This is the core of a sewer crawler's wheel. It joins a solid rubber tyre to a steel axle. Measure from the wheel's inner face, outward.

- Axle: 15 mm diameter up to a shoulder at 10 mm, then 10 mm diameter to 42. A 3 x 3 x 16 key, centred at 19.5, stands 1.2 mm out of it.
- Cap: a 48 mm disc seats on the outer face at 52; its 21.8 mm boss reaches in to 44. A central screw pulls cap and hub toward the axle's shoulder.
- Tyre: 52 mm wide, 155 mm across the crown near the inner side, falling away outside in a shoulder. Under its tread grooves the shoulder has a 34 mm radius about a point 14.5 mm out and 37 mm from the axis.
- Torque 9.5 N m, in wet sewage.
- The crawler is carried by hand, so mass counts.
- Yearly need: 360.

I turn the hub from 6061-T6, which is light and can be bonded to rubber. The tyre is vulcanised straight onto it, so the outside is shaped for the rubber.

The core is 96 mm across from 7 to 25 mm, leaving 23 mm of rubber under the grooves at the crown. From there it tapers to 48 mm at 43. A plain 96 mm cylinder would break through the tyre's shoulder near the outer face. At the inner side the metal drops to 62 mm, so 7 mm of rubber wraps behind the core and holds it sideways as well as by the bond.

The bore is 10 mm from 10 to 43, with a broached keyway. A 16 mm recess clears the axle's thicker part, and a 22 mm one takes the cap's boss. The key presses with 9,500/5 = 1,900 N on about 1.2 x 13 mm, or 122 MPa. That is under half the alloy's yield.

The part in build123d (millimetres):

```python
"""Hub."""

from build123d import *

KEY_SEAT = {3: (1.8, 1.4), 4: (2.5, 1.8)}  # DIN 6885 depth in shaft and hub
WHEEL_W = 52
HUB_INNER_R, HUB_OUTER_R, HUB_CORE_R = 31, 24, 48
HUB_BORE, HUB_SEAT, HUB_RECESS, HUB_INNER_RECESS = 10, (10, 43), 22, 16


def outline(plane, *corners):
    """A polygon; a corner's third number is its chamfer, or, if negative, its radius."""
    points = []
    for before, corner, after in zip(corners[-1:] + corners, corners, corners[1:] + corners[:1]):
        here = Vector(corner[:2])
        if len(corner) > 2 and corner[2] > 0:
            points += [here + (Vector(other[:2]) - here).normalized() * corner[2] for other in (before, after)]
        else:
            points.append(here)
    with BuildSketch(plane, mode=Mode.PRIVATE) as shape:
        with BuildLine():
            Polyline(*points, close=True)
        make_face()
        for u, v, size in (c for c in corners if len(c) > 2 and c[2] < 0):
            fillet(shape.vertices().sort_by_distance((u, v, 0))[0], -size)
    return shape.sketch


def half_section(*corners):
    """The (radius, z) outline of a turned piece."""
    return outline(Plane.XZ, *corners)


def hub_keyway(bore, width, length):
    Box(bore / 2 + KEY_SEAT[width][1], width, length, align=(Align.MIN, Align.CENTER, Align.CENTER), mode=Mode.SUBTRACT)


HUB_SKIN = [(HUB_INNER_R, 0), (HUB_INNER_R, 7), (HUB_CORE_R, 7), (HUB_CORE_R, 25), (HUB_OUTER_R, 43), (HUB_OUTER_R, WHEEL_W)]

recess = HUB_INNER_RECESS / 2
with BuildPart() as hub:
    revolve(half_section((recess, 0, 0.5), *HUB_SKIN, (HUB_RECESS / 2, WHEEL_W, 0.5), (HUB_RECESS / 2, HUB_SEAT[1]), (HUB_BORE / 2, HUB_SEAT[1]),
                         (HUB_BORE / 2, HUB_SEAT[0], 0.3), (recess, HUB_SEAT[0])), Axis.Z)
    hub_keyway(HUB_BORE, 3, 4 * WHEEL_W)

result = hub.part
```
